Service staff must change a pump's lower bearing from underneath, with its oil system, and leave the rest closed. This part holds both. Heights run upward from the housing's lower sealing face.
- Housing: recess 39.4 across to z 3.5, M36 × 1.5 to z 15.5, then a bore of 34. From z 26 up, motor wires pass beside that bore.
- Bearing: 19 outside, z 19 to 25, held from below by an M22 × 1 ring 4.5 thick. It must sit softly, on rubber cords 1.5 thick, round it and above it.
- Oil felts: 30.6 across, z 0 to 11.
- Nine porous rods, 2.5 across and 19 long, stand on the felts from z 10.5 and carry oil back down.
- The shaft flings oil off an edge 12.4 across at z 28.2 to 28.5. Above that it is 11 across, widening to 14 from z 31.5, and no oil may pass.

Everything lies round one axis and goes in from below, so I make it a turned sleeve of 6061 with steps that shrink upward. Outside it has the M36 thread, a 33.96 pilot in the 34 bore and a collar 39 across that stops on the housing. A slot 4 wide across the collar takes the driver.

The bearing has 0.05 of radial room in a 19.1 seat. A groove round it and a gap of 1.2 above it squeeze the 1.5 cords, which carry the bearing and damp it.

Flung oil lands in a groove 26 across, from z 27.2 to 29.5. Nine 2.7 holes on a radius of 13.7 run from there to the felt room, so the rods drain the groove. They stand 3.5 clear in that room, enough for tweezers. A lip of bore 13 above the groove keeps oil from the motor, and the sleeve goes on to z 37 to keep wires off the shaft.

The part in OpenSCAD (millimetres):

```openscad
// Bearing cartridge. Screwed into the base by the slots in its collar. Its top keeps the oil in and the motor leads off the shaft.

$fn = 144;
eps = 0.01;

EDGE = 0.3;  // break on turned edges
Z_COVER = 6;
CARTRIDGE_D = 34;
CARTRIDGE_H = 37;
CARTRIDGE_BORE = 16;
CARTRIDGE_LIP = 13;
FELT_ROOM = 31;
CARTRIDGE_THREAD = 36;
CARTRIDGE_THREAD_FROM = 6.5;
CARTRIDGE_THREAD_TO = 13;
COLLAR_D = 39;
COLLAR_H = 3.5;
COLLAR_SINK = 0.5;
COLLAR_SLOT = [4, 1.5];
FELT_T = 5;
WIPER_T = 1;
FELT_H = 14;
WICKS = 9;
WICK_R = 13.7;
WICK_L = 19;
WICK_HOLE = 2.7;
WICK_FOOT = 2 * FELT_T + WIPER_T - 0.5;
CATCH_D = 26;
CATCH_H = 2.3;
Z_BEARING = 25;
BEARING = [8, 19, 6];
RETAINER_D = 22;

// The section, which runs anticlockwise, with its square outer corners broken.
function eased(section, edge = EDGE) =
    let (n = len(section))
    [for (i = [0 : n - 1])
        let (
            b = section[i],
            u = section[(i + n - 1) % n] - b,
            v = section[(i + 1) % n] - b,
            square_corner = cross(v, u) > 0.99 * norm(u) * norm(v),
            room = min(norm(u), norm(v)) > 2.2 * edge
        )
        each square_corner && room
            ? [b + edge * u / norm(u), b + edge * v / norm(v)]
            : [b]
    ];

// Points of the section are [diameter, height].
module turned(section, edge = EDGE) {
    rotate_extrude()
        polygon(eased([for (p = section) [p[0] / 2, p[1]]], edge));
}

RACE = Z_BEARING - Z_COVER;
RACE_TOP = RACE + BEARING[2];
DAMPER_D = BEARING[1] + 2.4;  // 1.5 cords, squeezed to 1.2
DAMPER_W = 2;
DAMPER_AT = RACE + BEARING[2] / 2;
DAMPER_ROOM = 1.2;
CATCH_TOP = WICK_FOOT + WICK_L;
THREAD_NECK = CARTRIDGE_THREAD - 2.1;
CARTRIDGE = [
    [FELT_ROOM, COLLAR_SINK],
    [COLLAR_D, COLLAR_SINK],
    [COLLAR_D, COLLAR_H],
    [THREAD_NECK, COLLAR_H],
    [THREAD_NECK, CARTRIDGE_THREAD_FROM],
    [CARTRIDGE_THREAD, CARTRIDGE_THREAD_FROM],
    [CARTRIDGE_THREAD, CARTRIDGE_THREAD_TO - 1],
    [CARTRIDGE_D - 0.04, CARTRIDGE_THREAD_TO],
    [CARTRIDGE_D - 0.04, RACE_TOP],
    [CARTRIDGE_D - 1, RACE_TOP],
    [CARTRIDGE_D - 1, CARTRIDGE_H],
    [CARTRIDGE_BORE, CARTRIDGE_H],
    [CARTRIDGE_BORE, CATCH_TOP + 1.5],
    [CARTRIDGE_LIP, CATCH_TOP + 1.5],
    [CARTRIDGE_LIP, CATCH_TOP + 0.5],
    [CARTRIDGE_BORE, CATCH_TOP + 0.5],
    [CARTRIDGE_BORE, CATCH_TOP],
    [CATCH_D, CATCH_TOP],
    [CATCH_D, CATCH_TOP - CATCH_H],
    [CARTRIDGE_BORE, CATCH_TOP - CATCH_H],
    [CARTRIDGE_BORE, RACE_TOP + DAMPER_ROOM],
    [BEARING[1] + 0.1, RACE_TOP + DAMPER_ROOM],
    [BEARING[1] + 0.1, DAMPER_AT + DAMPER_W / 2],
    [DAMPER_D, DAMPER_AT + DAMPER_W / 2],
    [DAMPER_D, DAMPER_AT - DAMPER_W / 2],
    [BEARING[1] + 0.1, DAMPER_AT - DAMPER_W / 2],
    [BEARING[1] + 0.1, RACE],
    [RETAINER_D + 0.4, RACE],
    [RETAINER_D + 0.4, RACE - 1.5],
    [RETAINER_D, RACE - 1.5],
    [RETAINER_D, FELT_H],
    [FELT_ROOM, FELT_H]
];

difference() {
    turned(CARTRIDGE);
    for (i = [0 : WICKS - 1])
        rotate([0, 0, i * 360 / WICKS])
            translate([WICK_R, 0, 0])
                cylinder(d = WICK_HOLE, h = CATCH_TOP);
    translate([-COLLAR_D / 2 - eps, -COLLAR_SLOT[0] / 2, 0])
        cube([COLLAR_D + 2 * eps, COLLAR_SLOT[0], COLLAR_SINK + COLLAR_SLOT[1]]);
}
```
